Inside each oil-filled thruster, something has to hold the shaft's rear bearing and carry the motor's driver board. That's your part; we need 84 a year.

The housing bore is 69 mm. A rib in it, open to 62 mm, is the datum, and your part seats against its rear face. The housing is anodised, but that face is masked and stays bare. The tail cap's spigot, 58 mm inside, clamps it from behind, 12 mm further back. The bearing is a 6001, 28 × 12 × 8 mm, with its front face level with the rib's rear face; its inner ring is 17 mm across outside. It needs 0.2 mm of end float and takes 235 N of thrust toward the tail.

The driver board sits on the rear face on two M3 screws, 40 mm apart. Two bundles of motor wires, each under 8 mm, pass 23 mm either side of the axis, square to the line of those screws. The driver's heat and the earth should reach the housing through this part.

Heat and earth both have to cross this part, so it is aluminium, 6061-T6, and left bare. It is round with one critical bore, so I turn it and drill the holes afterwards.

The disc is 68.9 mm across for the 69 mm bore and fills the 12 mm between rib and spigot. It meets the rib over about 600 mm² of bare metal, which carries the heat and the earth.

The bearing's seat is 28 mm across, bored to H7 so that the outer ring can slide, and 8.2 mm deep, which gives the 0.2 mm of end float. Behind it the bore narrows to 22 mm. That leaves a lip 3.8 mm thick that catches only the outer ring and clears the inner one by more than 2 mm. The 235 N spread over the lip's 236 mm² is 1 MPa.

Two M3 threads go right through for the driver. Two 9 mm holes pass the wire bundles.

The part in OpenSCAD (millimetres):

```openscad
// Bearing plate. z = 0 is the propeller's middle and the tail lies toward -z; the rib's rear face is at z = -144.

$fn = 96;

BODY_BORE = 69;
BEARING_D = 28;
BEARING_W = 8;
BACK_BEARING = -152;
PLATE_BACK = -156;
DRIVER_PITCH = 40;
MOTOR_WIRE_R = 23;
END_FLOAT = 0.2;

front = BACK_BEARING + BEARING_W;
plate_r = (BODY_BORE - 0.1) / 2;
shoulder_r = 22 / 2;
back_chamfer = 0.3;
front_chamfer = 0.5;
eps = 0.01;

module drill(d, depth) {
    translate([0, 0, -depth - eps])
        cylinder(d = d, h = depth + 2 * eps);
}

module circle_of(count, d, z = 0, start = 0) {
    for (k = [0 : count - 1])
        rotate([0, 0, start + 360 * k / count])
            translate([d / 2, 0, z])
                children();
}

difference() {
    rotate_extrude()
        polygon([
            [shoulder_r, PLATE_BACK],
            [plate_r - back_chamfer, PLATE_BACK],
            [plate_r, PLATE_BACK + back_chamfer],
            [plate_r, front - front_chamfer],
            [plate_r - front_chamfer, front],
            [BEARING_D / 2 + front_chamfer, front],
            [BEARING_D / 2, front - front_chamfer],
            [BEARING_D / 2, BACK_BEARING - END_FLOAT],
            [shoulder_r, BACK_BEARING - END_FLOAT]
        ]);

    circle_of(2, DRIVER_PITCH, front, 90)
        drill(3, front - PLATE_BACK);
    circle_of(2, 2 * MOTOR_WIRE_R, front)
        drill(9, front - PLATE_BACK);
}
```
